Job: the part of a pool cleaner's rear flap that trails on the floor, so that suction stays under the body.

It hangs on a link that ends in a round bead, 7 mm across and 49.4 mm long, with a groove in the middle 2 mm wide and 0.9 mm deep. The link's plate is 2.6 mm thick. The shoe must turn on the bead by 52°, with the angle between the link and the shoe's flat going from 85° to 137°, and then stop. It is fitted by hand from the end and must not wander off afterwards.

At its lowest the link stops 11° short of plumb, leaning back, and the bead's axis is 18.2 mm above the floor. The next flap stands 51 mm away, centre to centre. The cleaner mostly drives forward, but one side also backs up, over joints and steps of 5 mm. Sand, chlorinated water, 120,000 a year.

The shoe rubs on the floor all day, so I use acetal, which is slippery and tough. It is as wide as the link, 49.4 mm, which leaves 1.6 mm to the next flap.

A C socket with 2.3 mm walls grips the bead with 0.2 mm of clearance all round in its middle; the mould's draft makes that 1.8 mm and 0.46 mm at the ends. The edges of its mouth are the stops: they meet the link's plate at both ends of the 52°. A rib 1.7 mm wide in the socket's middle drops into the bead's groove, so the shoe slides on endwise and then stays.

From the socket runs a 2.6 mm plate, 20 mm straight, then curled up by 65° on a 9 mm radius, with a straight end of 9 mm after the curl. With the link at its lowest and the shoe at its 137° stop, the flat slopes down by 36° and the curl reaches 18.6 mm below the bead's axis. The floor is 18.2 mm below it, so the shoe trails at a slant and touches with only 0.4 mm to spare for wear. The curl lets the shoe ride over joints when backing, but a curl of 55° with a straight end of 2 mm wouldn't take it over a step of 5 mm: the middle of its round edge would stand only 2.4 mm above the floor, or 3.9 mm once the rear wheels are up on the step, so it would meet the step square on and lock shoe and link against their stops. With 65° and 9 mm, the underside of the straight end slants up to 5.7 mm above the floor. Where that straight end begins, the step's push has a lever of 12.3 mm about the bead to lift the shoe, and friction one of 26.6 mm to hold it down, so the shoe rides up as long as friction stays below 12.3 / 26.6 = 0.46; wet acetal on tile or plaster has about 0.3. A steeper curl would be shorter but could jam: at 80° the limit is 0.26. A slot 3.6 × 28 mm lies near the socket, formed by a slide.

CAD program (FreeCAD, mm):

```python
"""Rear shoe. The origin is the middle of the bead's axis; x runs along the flat, y is up and z lies across the cleaner."""

import math
import FreeCAD as App
import Part
from FreeCAD import Vector

DRAFT = 0.6
BARB = 0.6
LOWER_BEAD_R = 3.5
HINGE_PLAY = 0.2
LINK_W = 49.4
FLAP_T = 2.6
SHOE_SOCKET_R = 6
REAR_SHOE_L, REAR_SHOE_BEND, REAR_SHOE_BEND_R, REAR_SHOE_FOOT = 20, 65, 9, 9  # the foot slants up past the edge of a 5 mm step
REAR_SHOE_SLOT = (4.6, 8.2, 28)  # from, to, width
REAR_LINK_UP = 57
REAR_SHOE_UP = 62
REAR_SHOE_SWING = 52
Z = Vector(0, 0, 1)


def polar(r, degrees, centre=(0, 0)):
    return centre[0] + r * math.cos(math.radians(degrees)), centre[1] + r * math.sin(math.radians(degrees))


def lean(height, draft=DRAFT):
    return height * math.tan(math.radians(draft))


def sector(r, height, first, last, centre=(0, 0)):
    """A round boss from the first angle to the last, narrowing upwards by the draft."""
    spot = Vector(*centre, 0)
    return Part.makeCone(r, r - lean(height), height, spot, Z, last - first).rotated(spot, Z, first)


def bore(r, height, seam, centre=(0, 0)):
    """The tool for a round hole that widens upwards by the draft."""
    spot = Vector(*centre, 0)
    return Part.makeCone(r, r + lean(height), height, spot, Z).rotated(spot, Z, seam)


def bar(start, length, half, height, degrees=0):
    """A straight bar from start, 2 x half thick at the parting, with draft on its two long sides."""
    top = half - lean(height)
    section = Part.makePolygon([Vector(0, -half, 0), Vector(0, half, 0), Vector(0, top, height), Vector(0, -top, height), Vector(0, -half, 0)])
    solid = Part.Face(section).extrude(Vector(length, 0, 0))
    return solid.rotated(Vector(0, 0, 0), Z, degrees).translated(Vector(*start, 0))


def socket_mouth(first, last, half, height, reach=8):
    """The opening of a C socket in which a plate 2 x half thick swings from the first angle to the last."""
    wires = []
    for z, h in ((0, half), (height, half + lean(height))):
        a, b = polar(h, first - 90), polar(h, last + 90)
        points = [Vector(*p, z) for p in (a, polar(reach, first, a), polar(reach, last, b), b)]
        wires.append(Part.makePolygon(points + points[:1]))
    return Part.makeLoft(wires, True, True)


def bent_strip(length, y, radius, bend, foot, height):
    """The parts of a plate on the line y that curls up by bend degrees and ends round."""
    t, centre = FLAP_T / 2, (length, y + radius)
    heel = polar(radius, bend - 90, centre)
    tip = polar(foot, bend, heel)
    curl = sector(radius + t, height, -90, bend - 90, centre).cut(bore(radius - t, height, 90, centre))
    return [bar((0, y), length, t, height), curl, bar(heel, foot, t, height, bend), sector(t, height, bend - 90, bend + 90, tip)]


def with_socket(plate, link_up, shoe_up, swing, height):
    """A shoe's body with its C socket, whose lips stop it on the link."""
    folded = 90 + link_up - shoe_up
    middle = folded + swing / 2
    # the socket's back meets the plate's underside at x = 0
    back = sector(SHOE_SOCKET_R, height, middle, 270)
    front = sector(SHOE_SOCKET_R, height, -75, middle)
    body = back.multiFuse(plate + [front])
    body = body.cut(bore(LOWER_BEAD_R + HINGE_PLAY, height, middle))
    return body.cut(socket_mouth(folded, folded + swing, FLAP_T / 2 + 0.03, height))


def socket_rib(link_up, shoe_up, swing):
    """A shoe slides onto its link endwise, until this rib drops into the bead's groove"""
    angle = 270 + link_up - shoe_up + swing / 2
    back = bar((0, 0), 4.5, 2.4, 0.85, angle)
    return back.cut(bore(LOWER_BEAD_R - BARB, 0.85, angle - 180))


def shoe_slot():
    start, end, width = REAR_SHOE_SLOT
    low, high = -SHOE_SOCKET_R - 1, -SHOE_SOCKET_R + FLAP_T + 0.4
    d = lean(high - low, 3)
    return Part.makeWedge(start, low, -width / 2, -width / 2 + d, start + d,
                          end, high, width / 2, width / 2 - d, end - d)


plate = bent_strip(REAR_SHOE_L, FLAP_T / 2 - SHOE_SOCKET_R, REAR_SHOE_BEND_R, REAR_SHOE_BEND, REAR_SHOE_FOOT, LINK_W / 2)
half = with_socket(plate, REAR_LINK_UP, REAR_SHOE_UP, REAR_SHOE_SWING, LINK_W / 2)
half = half.fuse(socket_rib(REAR_LINK_UP, REAR_SHOE_UP, REAR_SHOE_SWING)).removeSplitter()

# draft both ways from the mould's parting
shoe = half.fuse(half.mirror(Vector(0, 0, 0), Z))
shoe = shoe.cut(shoe_slot())

result = shoe.removeSplitter()
Part.show(result)
```
